The cage holds a pump valve together over its seat: it guides the disc, carries the stop and takes the spring's push. It works in water. 3,600 a year.

Heights from the top of the seat's 60 mm flange, on which the cage stands:
- The seat has a 44.6 mm spigot to centre on.
- The disc is 44.4 mm across and 6 mm high. Its underside moves from 5.25 to 11.25 mm.
- The stop is a plastic tube 21.7 mm across, with a 36 mm flange that bears up against the cage at 26.75 mm. The spring pushes on it with up to 55 N.
- A rubber ring clasps the cage's rim to the seat's flange.
- The cage goes through a 57 mm opening. A plunger comes as near as 30.8 mm.

Water leaves sideways under the raised disc, at up to 4.8 L/s.

At 3,600 a year a drawn sheet cup pays for its tools. It is 1.5 mm stainless 304: blanked, drawn, struck to its final radii, trimmed, then pierced, so that the windows don't distort in drawing. The inside radius at the top and the outside radius above the flange are 3 mm, twice the thickness. Drawn straight to that, the sheet would tear: the blank, about 90 mm, is twice the 45 mm punch, which is the limit for 304 in one draw. So the cup is drawn in two steps over radii of at least 6 mm, four times the thickness, and the 3 mm radii are struck afterwards.

The cup's flared foot drops over the seat's spigot, and its 45 mm bore guides the disc with 0.6 mm of play. Outside it is 48 mm, which passes the 57 mm opening. A 60 mm flange matches the seat's. The top is at 28.25 mm, about 2.5 mm short of the plunger.

Four windows, 27 mm wide and 12 mm high, start level with the closed disc's underside. With the disc up, their lower 6 mm are clear: about 630 mm² in all, or 7.6 m/s. The posts between them guide the disc.

A 22 mm hole in the top centres the stop's tube, and the rim round it holds the stop's flange.

The model, in CadQuery:

```python
"""Valve cage. z = 0 lies 0.75 mm below the top of the seat's flange."""

import cadquery as cq

RIM_D = 60
CAGE_T, CAGE_D, CAGE_FOOT, CAGE_H, CAGE_R, CAGE_HOLE, WINDOW = 1.5, 48, 0.75, 29, 3, 22, (27, 12, 3, 12)  # window: wide, high, corner, z

outside, inside = CAGE_D / 2, CAGE_D / 2 - CAGE_T
foot = CAGE_FOOT + CAGE_T
bend = CAGE_R + CAGE_T

cage = (
    cq.Workplane("XZ")
    .moveTo(CAGE_HOLE / 2, CAGE_H)
    .lineTo(outside - bend, CAGE_H)
    .tangentArcPoint((outside, CAGE_H - bend), relative=False)
    .lineTo(outside, foot + CAGE_R)
    .tangentArcPoint((outside + CAGE_R, foot), relative=False)
    .lineTo(RIM_D / 2, foot)
    .lineTo(RIM_D / 2, CAGE_FOOT)
    .lineTo(inside + bend, CAGE_FOOT)
    .tangentArcPoint((inside, CAGE_FOOT + bend), relative=False)
    .lineTo(inside, CAGE_H - bend)
    .tangentArcPoint((inside - CAGE_R, CAGE_H - CAGE_T), relative=False)
    .lineTo(CAGE_HOLE / 2, CAGE_H - CAGE_T)
    .close()
    .revolve(360, (0, 0), (0, 1))
)

wide, high, corner, z = WINDOW
window = (
    cq.Workplane("XY", origin=(0, 0, z))
    .box(wide, 2 * RIM_D, high)
    .edges("|Y")
    .fillet(corner)
)

result = cage.cut(window).cut(window.rotate((0, 0, 0), (0, 0, 1), 90))
```
